A quadcopter of 0.96 kg lands on four feet, one under each motor, on grass and stones, and sometimes on one corner first. The foot sits flat against the underside of a 6 mm arm. Four M3 x 12 button screws, heads 5.7 mm across and 1.65 high, come up through it on a 19 mm circle and on through the arm into the motor's threads, which are 4.2 mm deep. On the same axis a hex key must reach the motor's shaft screw and let its 5.7 mm head out. The lowest screw heads under the body hang 3.65 mm below the arm's underside and must stay off the ground. The maker needs 2,000 a year.

Landing on stones wants a tough plastic, and at 2,000 a year a mould fits: PA6, drawn straight off its core.

The foot is 5 mm high, which keeps the body's screw heads 1.35 mm off flat ground. Its sides narrow from 27 mm at the arm to 24 at the ground, with a rounded lower edge that slides over grass.

Under the screw heads the floor is 2.5 mm thick. The screws then reach 12 - 2.5 - 6 = 3.5 mm into the motor's 4.2 mm of thread, and their heads sit 0.85 mm above the ground. Each seat runs out through the side, so dirt isn't trapped round the head. The middle bore, 7.7 to 8 mm across, passes the key and the shaft screw. Four blind pockets 3 mm deep, between the screw holes, thin the heavy spots so that they sink less as they cool.

The part in FreeCAD (millimetres):

```python
"""Skid. Origin on the motor's axis at the ground, z up; the arm's underside is at z = SKID_H."""

import math

import FreeCAD as App
import Part
from FreeCAD import Vector

SKID_H = 5
MOTOR_PCD = 19  # standard motor foot: four M3 on a 19 circle
SKID_D = (24, 27)
SKID_RIM = 1
SKID_HOLE = 3.4
SKID_FLOOR = 2.5
SKID_BORE = 8
SKID_SEAT = 6.4
SKID_POCKET = (9, 5, 3)  # radius, diameter and depth of the four corings
UP = Vector(0, 0, 1)


def slot(start, end, r, z):
    """A slot's wire along x at height z, its arcs centred on start and end."""
    return Part.Wire([
        Part.LineSegment(Vector(start, -r, z), Vector(end, -r, z)).toShape(),
        Part.Arc(Vector(end, -r, z), Vector(end + r, 0, z), Vector(end, r, z)).toShape(),
        Part.LineSegment(Vector(end, r, z), Vector(start, r, z)).toShape(),
        Part.Arc(Vector(start, r, z), Vector(start - r, 0, z), Vector(start, -r, z)).toShape(),
    ])


radius, across, depth = SKID_POCKET
cone_h = SKID_H - SKID_RIM
skid = Part.makeCone(SKID_D[0] / 2, SKID_D[1] / 2, cone_h)
skid = skid.fuse(Part.makeCylinder(SKID_D[1] / 2, SKID_RIM, Vector(0, 0, cone_h)))
skid = skid.makeFillet(1.2, [e for e in skid.Edges if e.CenterOfMass.z < 0.01])

bore = Part.makeCone(SKID_BORE / 2 - 0.15, SKID_BORE / 2, SKID_H)

# open seats for the screw heads
seat_h = SKID_H - SKID_FLOOR
start = MOTOR_PCD / 2
end = start + 6
draft = seat_h * math.tan(math.radians(3))
seat = Part.makeLoft([
    slot(start, end, SKID_SEAT / 2 + draft, 0),
    slot(start, end, SKID_SEAT / 2, seat_h),
], True, True)
seat = seat.makeFillet(0.3, [e for e in seat.Edges if e.CenterOfMass.z > seat_h - 0.01])

hole = Part.makeCylinder(SKID_HOLE / 2, SKID_H + 2, Vector(MOTOR_PCD / 2, 0, -1))

pocket_z = SKID_H - depth
pocket = Part.makeCone(across / 2 - 0.2, across / 2, depth, Vector(radius, 0, pocket_z))
pocket = pocket.makeFillet(0.8, [e for e in pocket.Edges if e.CenterOfMass.z < pocket_z + 0.01])

skid = skid.cut(bore)
for angle in (0, 90, 180, 270):
    skid = skid.cut(seat.rotated(Vector(), UP, angle))
    skid = skid.cut(hole.rotated(Vector(), UP, angle))
    skid = skid.cut(pocket.rotated(Vector(), UP, angle + 45))

result = skid
Part.show(result)
```
